Two meshing rotors squeeze air in an oil-flooded compressor. This is the driven one; 1,500 a year.

z runs from the housing's mounting face to the outlet.

- Driving rotor: 45 away, parallel, 4,250 rpm; four lobes, pitch radius 20, twisted 300° left-handed over 75.84. Its flanks lie 0.03 inside the common rack.
- Rack, as Bezier points (x the way the lobes move through the mesh, y toward this rotor's axis): (-11.7,-1) (-7,-1) (-11,2.2) (-6.5,2.1) (-8.3,12) (0,12); then (0,12) (8,12) (10.72,-1) (19.72,-1).
- Chamber: bore 52.12, z 30 to 106. End gaps: 0.12 at the inlet, 0.04 at the outlet.
- Bearings, bore 15: a roller at z 14 to 25; a roller and a thrust pair at 133 to 166, behind a 0.5 shim. Lock nut M15x1, 5 wide.
- The shaft passes bores of 22 (z 25 to 30) and 20.2 (z 106 to 121).
- Load: 10 bar on the outlet end; oil near 80 °C.

The mating rotor fixes the gearing. A centre distance of 45 leaves a pitch radius of 25, so there are 4 × 25 / 20 = 5 lobes, twisted 240° the other way. The rotor turns at 3,400 rpm.

Lobes and shaft are one piece of C45. The flutes go down to diameter 25.9, so the 20 mm shaft fits under them.

- **Flanks.** They are milled with a ball cutter and need no profile-grinding machine. They lie 0.03 inside the rack, which leaves room for milling errors of 0.01 and an oil film.
- **Journals.** They are 15.011, a light press fit that keeps the bearings' inner rings from creeping. Reliefs of 14.4 beside the shoulders let the grinding wheel run out.
- **Thrust.** Full pressure over the whole outlet end would push with 1 MPa × π/4 × (52² - 20²) = 1.8 kN toward the inlet. The lock nut holds that through the 13.4 neck, at 13 MPa before its own preload.

The part in build123d (millimetres):

```python
"""Female rotor."""

from collections import namedtuple
from math import degrees, pi, sqrt
from build123d import *

RIGHT, BACK, UP = Vector(1, 0, 0), Vector(0, 1, 0), Vector(0, 0, 1)
DOWN = -UP
PLAN = Plane.XY
FRONT = Plane.XZ
CUT = Mode.SUBTRACT


def on(point, way, x=None):
    """A place at point, with its z along way and its x along x."""
    return Plane(point, x_dir=x or (BACK if abs(way.X) > 0.9 else RIGHT - way * way.X), z_dir=way).location


MALE_LOBES, FEMALE_LOBES, MALE_PR, FEMALE_PR, WRAP = 4, 5, 20, 25, 300
LOBE_H, LOBE_ROOT, TRAILING_W = 12, 1, 11.7
FLANK_GAP = 0.03  # off each rotor; flanks and tips are milled to within 0.01 and the rotors paired, in place of profile grinding
END_GAP = 0.04
INLET_GAP = 0.12
RACK_PITCH = 2 * pi * MALE_PR / MALE_LOBES
LEADING_W = RACK_PITCH - TRAILING_W
RACK = (((-TRAILING_W, -LOBE_ROOT), (-7, -LOBE_ROOT), (-11, 2.2), (-6.5, 2.1), (-8.3, LOBE_H), (0, LOBE_H)),
        ((0, LOBE_H), (8, LOBE_H), (LEADING_W - 9, -LOBE_ROOT), (LEADING_W, -LOBE_ROOT)))
CHAMBER_Z, HOUSING_L = 30, 106
LOBES_Z = (CHAMBER_Z + INLET_GAP, HOUSING_L - END_GAP)
ROTOR_L = LOBES_Z[1] - LOBES_Z[0]
Bearing = namedtuple("Bearing", "bore outside width shoulder")
LARGE, SMALL = Bearing(20, 47, 14, 26), Bearing(15, 35, 11, 20)  # ISO 15 sizes 204 and 202
END_RING_T = 5
MALE_INLET_Z, FEMALE_INLET_Z = (CHAMBER_Z - END_RING_T - bearing.width for bearing in (LARGE, SMALL))
SEAT_FIT = 0.011
CENTRE_HOLE = 5
SHIM_T = 0.5  # before the outlet bearings; picked for each rotor to give END_GAP
FLANGE_L = 62
CLAMP_T = 2.8
COVER_GAP = 0.8
COVER_Z = HOUSING_L + FLANGE_L + COVER_GAP
THRUST_Z = COVER_Z - CLAMP_T


def level(plane, at):
    """PLAN or FRONT, moved to that z or y."""
    return plane.offset(at * sum(plane.z_dir))


def turned(profile, places=(Location(),), mode=Mode.ADD):
    """A closed profile of (diameter, z) or (diameter, z, corner radius), revolved about the z of each place."""
    with BuildSketch(FRONT) as section:
        Polygon(*((d / 2, z) for d, z, *_ in profile), align=None)
        for d, z, r in (corner for corner in profile if len(corner) == 3):
            fillet(section.vertices().sort_by_distance((d / 2, z))[0], r)
    solid = revolve(section.sketch, Axis.Z, mode=Mode.PRIVATE)
    add([place * solid for place in places], mode=mode)


def stepped(start, *steps, places=(Location(),), mode=Mode.ADD):
    """A round bar or bore from z = start, through steps of (diameter, z where it ends)."""
    starts = [start, *(z for _, z in steps)]
    turned([(0, start), *(p for (d, z1), z0 in zip(steps, starts) for p in ((d, z0), (d, z1))), (0, starts[-1])], places, mode)


def lobes(count, pitch_r, side):
    """The rotor's body: the rack, less the flank gap, rolled on its pitch circle and twisted. side: 1 for the male, -1 for the female."""
    flanks = []
    for points, steps in zip(RACK, (48, 24)):
        curve, flank = Edge.make_bezier(*points), []
        for k in range(steps + 1):
            way = curve % (k / steps)
            p = curve @ (k / steps) + way.cross(UP) * side * FLANK_GAP
            contact = -p.Y * way.Y / way.X
            flank.append(Vector(side * pitch_r + p.Y, contact).rotate(Axis.Z, side * degrees((p.X - contact) / pitch_r)))
        flanks.append(flank)
    start = LOBES_Z[0]
    with BuildSketch(level(PLAN, start)) as section:
        with BuildLine():
            for k in range(count):
                for flank in flanks:
                    Spline(*(p.rotate(Axis.Z, 360 * k / count) for p in flank))
        make_face()
    add(Solid.extrude_linear_with_rotation(section.sketch.face(), (0, 0, start), UP * ROTOR_L, -side * WRAP * MALE_LOBES / count))


def shim_z(bearing):
    return THRUST_Z - 3 * bearing.width - SHIM_T


def journals(bearing, inlet_z, nut_w):
    """Steps from the inlet seat on: seats m5 with grinding reliefs at both shoulders, and the lock nut's thread."""
    seat, relief, inlet, outlet = bearing.bore + SEAT_FIT, bearing.bore - 0.6, inlet_z + bearing.width, shim_z(bearing)
    return [(seat, inlet - 2), (relief, inlet), (bearing.shoulder, outlet), (relief, outlet + 2), (seat, THRUST_Z - 1.5), (bearing.bore - 1.6, THRUST_Z + 0.5), (bearing.bore, THRUST_Z + nut_w + 2)]


def rotor_shaft(start, *steps):
    with BuildPart(mode=Mode.PRIVATE) as shaft:
        stepped(start, *steps)
        chamfer([shaft.edges().sort_by(Axis.Z)[k] for k in (0, -1)], 0.8)
        turned([(0, 0), (CENTRE_HOLE, 0), (0, CENTRE_HOLE * sqrt(3) / 2)], [on(UP * start, UP), on(UP * steps[-1][1], DOWN)], CUT)
    return shaft.part


def female_shaft():
    """Thread M15x1."""
    return rotor_shaft(FEMALE_INLET_Z - 1, *journals(SMALL, FEMALE_INLET_Z, 5))


with BuildPart() as rotor:
    add(female_shaft())
    lobes(FEMALE_LOBES, FEMALE_PR, -1)

result = rotor.part
```
